Eight bus wires and three motor leads rise past a spinning brake and encoder disc inside a robot wrist, on the +x side, and must be kept off them and tied down. Measured from the joint's axis and the metal deck below, the brake sweeps 20.1 mm radius at 3.3 to 4.8 mm height, and the disc 19.5 mm up to 13.2 mm. Two hexagonal posts, 5 mm across flats, stand at 25 mm radius and ±60°; a circuit board lies 16 mm above the deck, with notches 7.2 mm wide round the posts, and the housing's wall is at 28.9 mm. The wires come in two bundles, 8 mm either side of the x axis, and their ties are closed before they are fitted. No tool reaches in here, so it must go on by hand, 9,000 times a year.

The two posts and the board can hold this part without any screws. An eye of Ø6 slides over each post, and the eyes are 15.6 mm high, so the board keeps them down with 0.4 mm to spare. With only 0.1 mm they would come to press the board up: PA6 grows by about 0.7% as it takes up moisture from the air, which is 0.11 mm here.

Between them runs a curved fence, 1.4 mm thick and 13 mm high, at 21.3 mm inside radius. That is 1.2 mm outside the brake. The eyes come closer, to nearly 0.7 mm. A full Ø9.2 boss round a post at 25 mm would leave a little under 0.3 mm, which is not enough beside a spinning brake: the eyes have 0.11 mm of play on the posts and the brake 0.12 mm on its hub, which would leave about 0.07 mm for all tolerances. So the bosses are cut back inside 20.8 mm radius. That keeps over 0.4 mm after the play, and leaves a wall of 1.2 mm at the deck and 0.9 mm at the top.

Each bundle gets a 3 mm bar between two slots that are open at the top, so a closed tie is simply pushed down over it. The bosses are cut back outside 27 mm radius to clear the housing's wall. This opens each eye by about 4.6 mm at the deck and, with the draft, 5.3 mm at the top. Over the lower half that is less than the post's 5 mm, so the post stays in.

I mould it in PA6, which is tough enough for the thin bars. Everything draws along the axis with at least 0.6° of draft.

CAD program (CadQuery, mm):

```python
"""Small wire guard."""

import math
import cadquery as cq

COLUMN_ANGLES = (60, 180, 300)
BOARD_LIFT = 16
GUARD_T, GUARD_H, GUARD_DRAFT, GUARD_EYE_R = 1.4, 13, 0.6, 3
TIE_Y = 8
TIE_LIFT = 9
TIE_BAR_W = 3
TIE_SLOT_W = 2

radius = 32  # barrel
stator_r = 19
column_r = radius - 7
brake_r = stator_r + 3
guard_r = brake_r - 0.7


def tie_slot(side, y):
    """On the guard's outer face; z = 0 is the deck."""
    r = guard_r + GUARD_T
    return (
        cq.Workplane("YZ", origin=(r, y * (TIE_BAR_W + TIE_SLOT_W) / 2, TIE_LIFT))
        .polyline(slot).close()
        .extrude(3, both=True)
        .edges("|X and <Z").fillet(0.6)
        .rotate((0, 0, 0), (0, 0, 1), side * math.degrees(math.asin(TIE_Y / r)))
    )


# The eyes end 0.4 under the board, since PA6 grows as it takes up moisture
reach, slope, eye_h, eye = COLUMN_ANGLES[0], math.tan(math.radians(GUARD_DRAFT)), BOARD_LIFT - 0.4, GUARD_EYE_R + 1.6
wall = [(guard_r, 0), (guard_r + GUARD_T, 0), (guard_r + GUARD_T - slope * GUARD_H, GUARD_H), (guard_r + slope * GUARD_H, GUARD_H)]
slot = [(-TIE_SLOT_W / 2, -2), (TIE_SLOT_W / 2, -2),
        (TIE_SLOT_W / 2 + 0.2, GUARD_H - TIE_LIFT), (-TIE_SLOT_W / 2 - 0.2, GUARD_H - TIE_LIFT)]

columns = cq.Workplane("XY").polarArray(column_r, -reach, 2 * reach, 2)
bosses = columns.circle(eye).extrude(eye_h, taper=GUARD_DRAFT)
holes = (
    cq.Workplane("XY")
    .polarArray(column_r, -reach, 2 * reach, 2)
    .circle(GUARD_EYE_R)
    .extrude(eye_h, taper=-GUARD_DRAFT)
)

part = (
    cq.Workplane("XZ")
    .polyline(wall).close()
    .revolve(2 * (reach - 3), (0, 0, 0), (0, 1, 0))
    .rotate((0, 0, 0), (0, 0, 1), 3 - reach)
    .union(bosses)
    .cut(holes)
    .intersect(cq.Workplane("XY").circle(column_r + 2).extrude(eye_h, taper=GUARD_DRAFT))
    .cut(cq.Workplane("XY").circle(guard_r - 0.5).extrude(eye_h, taper=-GUARD_DRAFT))  # keeps the eyes' bosses off the brake
)
for side in (-1, 1):
    for y in (-1, 1):
        part = part.cut(tie_slot(side, y))

result = part
```
